An actuator's main rod would turn with its screw. A second rod, parallel to it and 37 mm away, prevents this. That second rod also pulls a read head along.

Datum: the top of the clamp that joins the two rods, z up.

- The clamp grips an 8 mm rod from z = 0 to −9.
- A plain 8 mm bush, fixed to the body, spans z = −75 to −87 at mid-stroke. The stroke is ±62 mm.
- A thin flexure ties on the read head. Its M3 thread is 6 mm long and starts at z = −153. Below that its shank, up to 3 mm thick, must hang free.
- The read head's carrier has a 9 mm bore round the rod's lower end, with its floor at z = −168.

The screw's torque is up to 1.15 N m. The rod is exposed to room air. 72 a year.

The torque puts 1.15 / 0.037 = 31 N across the rod. At full extension the bush is 128 mm below the clamp, so the bending stress is 31 × 128 / 49.7 = 80 MPa. The rod bends about 0.5 mm there, which lets the main rod turn by less than a degree.

It slides in a bush in open air, so it is 420 stainless, turned, and ground to 7.97 mm over its whole length.

At 167 mm it runs from the clamp's top to 1 mm above the carrier's floor. Its end floats in the 9 mm bore, so its bending does not push the read head sideways.

The lower end is drilled 4 mm wide for 13.5 mm, and then tapped M3 for 7.5 mm. The flexure's shank hangs free in the wide part, which hides 14 mm of its length inside the rod. Both ends have 0.5 mm chamfers, to enter bush and clamp.

The model, in FreeCAD:

```python
"""Guide rod. Here z counts up from its lower end, so the clamp's top is at z = 167."""

import FreeCAD as App
import Part
from FreeCAD import Vector
from math import radians, tan

S_STUD = 503
RUN = 0.03  # off each running shaft
LEAD_IN = 0.5
PITCH = {2: 0.4, 2.5: 0.45, 3: 0.5, 4: 0.7, 5: 0.8, 6: 1, 10: 1.5}  # ISO 261 coarse
DRILL_POINT = 140
GUIDE_D = 8
S_GUIDE_ROD = 336
S_LINK = 313
LINK_D = 4
LINK_FOOT = 7
LINK_WAIST_L = 30
LINK_THREAD = 3
LINK_TAP = 7.5


def bore(shape, d, depth):
    """A flat-bottomed hole."""
    return shape.cut(Part.makeCylinder(d / 2, depth))


def drilled(shape, d, depth):
    point = Part.makeCone(d / 2, 0, d / 2 / tan(radians(DRILL_POINT / 2)), Vector(0, 0, depth))
    return bore(shape, d, depth).cut(point)


def tapped(shape, d, depth):
    """A blind thread at its major diameter, drilled two pitches deeper."""
    pitch = PITCH[d]
    shape = drilled(shape, d - pitch, depth + 2 * pitch)
    return bore(shape, d, depth)


GUIDE_ROD_L = S_STUD - S_GUIDE_ROD
LINK_NECK = LINK_FOOT + LINK_WAIST_L  # where the flexure's thread begins
LINK_ROOM = S_LINK + LINK_NECK - S_GUIDE_ROD  # so much of its waist lies inside the guide rod

rod = Part.makeCylinder((GUIDE_D - RUN) / 2, GUIDE_ROD_L)
rod = rod.makeChamfer(LEAD_IN, [e for e in rod.Edges if isinstance(e.Curve, Part.Circle)])
rod = tapped(rod, LINK_THREAD, LINK_ROOM + LINK_TAP)
rod = drilled(rod, LINK_D, LINK_ROOM - 0.5)

result = rod.removeSplitter()
Part.show(result)
```
